A steel link under the boom of a power line truck must not lead current down to people on the ground, so it is cut in two and needs an insulating piece to rejoin it. The halves are box tubes with a bore of 168 x 108 mm, in line, their ends 480 mm apart. The link pulls with up to 210 kN, the insulation is for 45 kV in the rain, and the shop, which makes 120 a year, can saw and drill but can't wind or mould glass fibre.

The piece must carry 210 kN without metal across the gap. I use a solid bar of phenolic glass-cloth laminate, 162 x 102 mm, sawn from stock and painted against damp. It leaves 3 mm all round in the tubes for injected epoxy.

The bar is 1,080 mm long: 480 mm bare, and 300 mm inside each tube. Over such a lap the epoxy bears about 1.4 MPa in shear.

Three M16 bolts cross each lap from top to bottom, through 17.5 mm holes 60, 150 and 240 mm from the tube's end. They hold the joint while the epoxy sets and back it up afterwards: if the bond let go, each would press on the laminate with about 43 MPa. At a hole the bar still bears only 14 MPa in tension, far below the laminate's 200 MPa.

The model, in CadQuery:

```python
"""Link insulator."""

import cadquery as cq

CLEAR = {6: 6.6, 8: 9, 10: 11, 12: 13.5, 16: 17.5, 20: 22}
BOND = 3
LINK = (180, 120, 6)
LINK_GAP = (-3320, -2840)
LINK_LAP = 300
LINK_BOLTS = (60, 150, 240)
INSULATOR = (LINK[0] - 2 * (LINK[2] + BOND), LINK[1] - 2 * (LINK[2] + BOND))

INSULATOR_BOLTS = [LINK_GAP[0] - x for x in LINK_BOLTS] + [LINK_GAP[1] + x for x in LINK_BOLTS]

bolt_holes = (
    cq.Workplane("XY", origin=(0, 0, -LINK[1] / 2))
    .pushPoints([(x, 0) for x in INSULATOR_BOLTS])
    .circle(CLEAR[16] / 2)
    .extrude(LINK[1])
)

result = (
    cq.Workplane("YZ", origin=(LINK_GAP[0] - LINK_LAP, 0, 0))
    .rect(*INSULATOR)
    .extrude(LINK_GAP[1] - LINK_GAP[0] + 2 * LINK_LAP)
    .edges("|X")
    .fillet(10)
    .cut(bolt_holes)
)
```
